This panel closes the right half of a robot's base and meets its opposite at the centre plane. Sizes are from the floor, the axle and that plane.

- Chassis edge: 194 mm out, 75 high. Four blocks glued inside the panel hold it: three are screwed to the chassis, and one in front to the bumper's guide.
- Hood: covers it above 152 high, where its inside is 214 out and 271 ahead and behind. Deck underside: 337.
- Wheel: radius 100, centre 200 out and 100 high, moving 10 up and down.
- Wheel cover: seats 200 out, on three M4 screws 140 from a point 128 high: ahead, behind, above.
- Bumper: 186 out at 20 high, its top 104 high, slides in.
- Ultrasonic pairs, 16 across, 26 apart, 125 high: 75 out and 256 ahead; 178 and 201; 75 and 256 behind.
- Drop sensors, 14 across, 125 high: 134 out, 234 ahead and behind.
- Light lead, 5.4 thick: 28 out in front, 144 high.
- Rear dock contact: 36 × 44, centre 102 high.
- Hands reach in above 165, front and back.

Luggage hits it. 100 a year.

A large curved panel at 100 a year suits vacuum forming: one simple tool, and 3 mm ABS that gives under a knock. The 3 mm is the wall after forming: on a tool 200 mm deep with upright ends, the sheet stretches to about 2.6 times its flat area, so it must start about 8 mm thick. It comes off the tool sideways, so its front and back walls have 1.5° of draft at the centre plane. It stops 0.2 mm short of that plane.

The panel runs from 20 to 326 mm above the floor, flat at 200 mm out for the wheel cover. Its front and back lean in above 145 mm to stay under the hood. Everything else is trimmed or drilled:

- The wheel opening is 216 mm wide and ends 218 mm high, which leaves 8 mm round the tyre at the top of its travel.
- An arch follows the bumper with a 2 mm gap.
- Front and back are cut away above 165 mm, to 120 mm out, for battery and fuses. The lower corners have a 25 mm radius.
- The dock contact has 1 mm all round.
- Sensor holes match the sensors' noses; the lead gets 6 mm and the cover's screws 4.5 mm.

The part in FreeCAD (millimetres):

```python
"""Right skirt."""

import math
import FreeCAD as App
import Part
from FreeCAD import Vector


def sin(angle):
    return math.sin(math.radians(angle))


def cos(angle):
    return math.cos(math.radians(angle))


def tan(angle):
    return math.tan(math.radians(angle))


WALL = 3  # of the panel, after forming
DRAFT = 1.5
SEAM = 0.2  # each half shell ends this far short of its parting plane
HEM_Z = 20
SKIRT_ROWS = [(-5, 266, 200, 150), (45, 266, 200, 150), (95, 266, 200, 150), (145, 266, 200, 148),
              (195, 260, 200, 135), (245, 245, 200, 100), (295, 225, 200, 55), (345, 205, 200, 12)]
SKIRT_TOP = 326
SKIRT_X = SKIRT_ROWS[0][2]
POD_Z = 128
WHEEL_NOTCH_R, POD_SCREW_R, POD_SCREW_TURNS = 108, 140, (0, 90, 180)  # a pod comes off for work on its wheel
BUMPER_TOP = 104
BUMPER_HALF = 186
BUMPER_GAP = 2
SONAR_Z, SONAR_D, SONAR_PITCH = 125, 16, 26
SONAR_TURNS = (22, 63)  # round the skirt's quarter, from its seam
STRIP_Z = 140
STRIP_SECTION = (3, 8)
CLEAR = {2: 2.4, 2.5: 2.9, 3: 3.4, 4: 4.5, 5: 5.5, 6: 6.6}
DROP_TURN = 42
DROP_D = 14
HATCH, HATCH_Z = (240, 400), 165  # in the skirts, under each half of the hood: for fuses in front, and the battery behind
CONTACT_Z = 102
CONTACT_NOSE = (36, 44, 22)
AXLE_Z = 100
SWING_Y = -116
SWING = 5
WHEEL_TRAVEL = -SWING_Y * sin(SWING)


def both_sides(half):
    """A closed outline from its half at +x."""
    return [*half, *(Vector(-p.x, p.y, p.z) for p in reversed(half)), half[0]]


def drill(part, point, out, d, depth):
    """A hole that starts 2 mm outside the point and goes in against "out"."""
    return part.cut(Part.makeCylinder(d / 2, depth, point + out * (2 - depth), out))


def row_at(rows, z):
    near = sorted(rows, key=lambda row: abs(row[0] - z))[:4]
    shares = [math.prod((z - other[0]) / (row[0] - other[0]) for other in near if other is not row) for row in near]
    return [sum(share * row[k] for share, row in zip(shares, near)) for k in (1, 2, 3)]


def skin_point(rows, z, turn, wall=0, draft=DRAFT):
    """On a half that faces -y: turn is 0 at the seam and 90 where the flat crown begins."""
    def outer(height, angle):
        half, depth, flat = row_at(rows, height)
        lean = tan(draft) * depth
        return Vector(flat + (half - flat - lean) * cos(angle) + lean * (1 - sin(angle)), -depth * sin(angle), height)

    normal = (outer(z + 10, turn) - outer(z - 10, turn)).cross(outer(z, turn + 0.1) - outer(z, turn - 0.1))
    normal.normalize()
    level = Vector(normal.x, normal.y, 0)
    return outer(z, turn) - level * (wall / level.Length ** 2)


def spline(points, first, last):
    """A cubic through the points at the parameters 0, 1, 2..., with the given derivatives at its ends."""
    n = len(points) - 1
    shares, sums = [0], [first]
    for i in range(1, n):
        shares.append(1 / (4 - shares[-1]))
        sums.append(((points[i + 1] - points[i - 1]) * 3 - sums[-1]) * shares[-1])
    slopes = [last]
    for share, total in reversed(list(zip(shares, sums))):
        slopes = [total - slopes[0] * share, *slopes]

    after = [p + slope * (1 / 3) for p, slope in zip(points, slopes)]
    before = [p - slope * (1 / 3) for p, slope in zip(points, slopes)]
    poles = [points[0], after[0], *(after[i] * 2 - before[i + 1] for i in range(1, n)), before[n], points[n]]
    curve = Part.BSplineCurve()
    curve.buildFromPolesMultsKnots(poles, [4] + [1] * (n - 1) + [4], [float(i) for i in range(n + 1)], False, 3)
    return curve.toShape()


def skin_section(rows, z, wall, first, draft):
    """Two curved flanks from the turn "first" to the crown, joined by straight lines."""
    count = round((90 - first) / 12)
    step = (90 - first) / count
    points = [skin_point(rows, z, first + k * step, wall, draft) for k in range(count + 1)]
    ends = [(skin_point(rows, z, t + 0.5, wall, draft) - skin_point(rows, z, t - 0.5, wall, draft)) * step for t in (first, 90)]
    flank = spline(points, *ends)
    across = [Part.makeLine(p, Vector(-p.x, p.y, z)) for p in (points[-1], points[0])]
    return Part.Wire([flank, across[0], flank.mirror(Vector(0, 0, 0), Vector(1, 0, 0)), across[1]])


def skin_loft(rows, low, high, wall, first=-5, draft=DRAFT):
    count = round((high - low) / 36)
    sections = [skin_section(rows, low + (high - low) * k / count, wall, first, draft) for k in range(count + 1)]
    return Part.makeLoft(sections, True, False, False, 8)


def skirt_place(z, turn, end=-1):
    """A point on the skirt at that end (y), and the level direction out of it."""
    p, before, after = (skin_point(SKIRT_ROWS, z, turn + step) for step in (0, -1, 1))
    out = Vector(before.x - after.x, end * (before.y - after.y), 0)
    out.normalize()
    return Vector(-p.y, end * p.x, z), out


def sonar_places():
    rear = skirt_place(SONAR_Z, SONAR_TURNS[0], 1)
    return [*(skirt_place(SONAR_Z, turn) for turn in SONAR_TURNS), rear]


def drop_places():
    return [skirt_place(SONAR_Z, DROP_TURN, end) for end in (-1, 1)]


def skirt_body(wall=0):
    body = skin_loft(SKIRT_ROWS, HEM_Z - 10 - wall, SKIRT_TOP + 10 + wall, wall)
    return body.rotated(Vector(0, 0, 0), Vector(0, 0, 1), 90)


def bumper_arch(grow=0):
    """Drawn in x and z, and extruded to the front."""
    aside = grow * math.hypot(1, 0.7)  # the sloping sides move out by "grow", square to themselves
    low, high = -grow, BUMPER_TOP + grow
    half = [Vector(BUMPER_HALF - (z - HEM_Z) * 0.7 + aside, 0, z) for z in (low, high)]
    arch = Part.Face(Part.makePolygon(both_sides(half))).extrude(Vector(0, -300, 0))
    top = [e for e in arch.Edges if e.BoundBox.YLength > 1 and e.CenterOfMass.z > high - 1]
    return arch.makeFillet(130 + grow, top)


def shell(body, low, high, wall=WALL):
    """A body's wall between two corners of a box, as it comes off the forming tool."""
    box = Part.makeBox(*(b - a for a, b in zip(low, high)), Vector(*low))
    return box.common(body()).cut(body(wall))


def wheel_notch():
    """Drawn in y and z, open at the hem."""
    r, z = WHEEL_NOTCH_R, AXLE_Z + round(WHEEL_TRAVEL)
    arc = Part.Arc(Vector(0, r, z), Vector(0, 0, z + r), Vector(0, -r, z)).toShape()
    sides = Part.makePolygon([Vector(0, -r, z), Vector(0, -r, 0), Vector(0, r, 0), Vector(0, r, z)])
    return Part.Face(Part.Wire([arc, *sides.Edges])).extrude(Vector(300, 0, 0))


def window(size, z, corner, back, front):
    """A rounded rectangle in x and z, from one y to another."""
    opening = Part.makeBox(size[0], front - back, size[1], Vector(-size[0] / 2, back, z - size[1] / 2))
    return opening.makeFillet(corner, [e for e in opening.Edges if e.BoundBox.YLength > 1])


def hatch():
    return window(HATCH, HATCH_Z + HATCH[1] / 2, 25, -300, 300)


def dock_window():
    return window([side + 2 for side in CONTACT_NOSE[:2]], CONTACT_Z, 10, 0, 300)


def pod_screws():
    """In y and z."""
    return [(POD_SCREW_R * cos(turn), POD_Z + POD_SCREW_R * sin(turn)) for turn in POD_SCREW_TURNS]


def skirt_blank():
    return shell(skirt_body, (SEAM, -300, HEM_Z), (300, 300, SKIRT_TOP))


def skirt_holes():
    """Point, direction and diameter: ultrasonic transducers, drop sensors, the pod's screws, the light strip's lead."""
    eyes = [(point + Vector(-out.y, out.x, 0) * x, out, SONAR_D)
            for point, out in sonar_places() for x in (SONAR_PITCH / 2, -SONAR_PITCH / 2)]
    eyes += [(point, out, DROP_D) for point, out in drop_places()]
    screws = [(Vector(SKIRT_X, y, z), Vector(1, 0, 0), CLEAR[4]) for y, z in pod_screws()]
    return [*eyes, *screws, (*strip_feed(), 6)]


def strip_feed():
    return skirt_place(STRIP_Z + STRIP_SECTION[1] / 2, 8)


def make_left_skirt():
    skirt = skirt_blank()
    skirt = skirt.cut(wheel_notch())
    skirt = skirt.cut(hatch())
    skirt = skirt.cut(bumper_arch(BUMPER_GAP))  # the bumper slides back into it
    skirt = skirt.cut(dock_window())
    for point, out, d in skirt_holes():
        skirt = drill(skirt, point, out, d, 14)
    return skirt


piece = make_left_skirt()

result = piece.mirror(Vector(0, 0, 0), Vector(1, 0, 0))
Part.show(result)
```
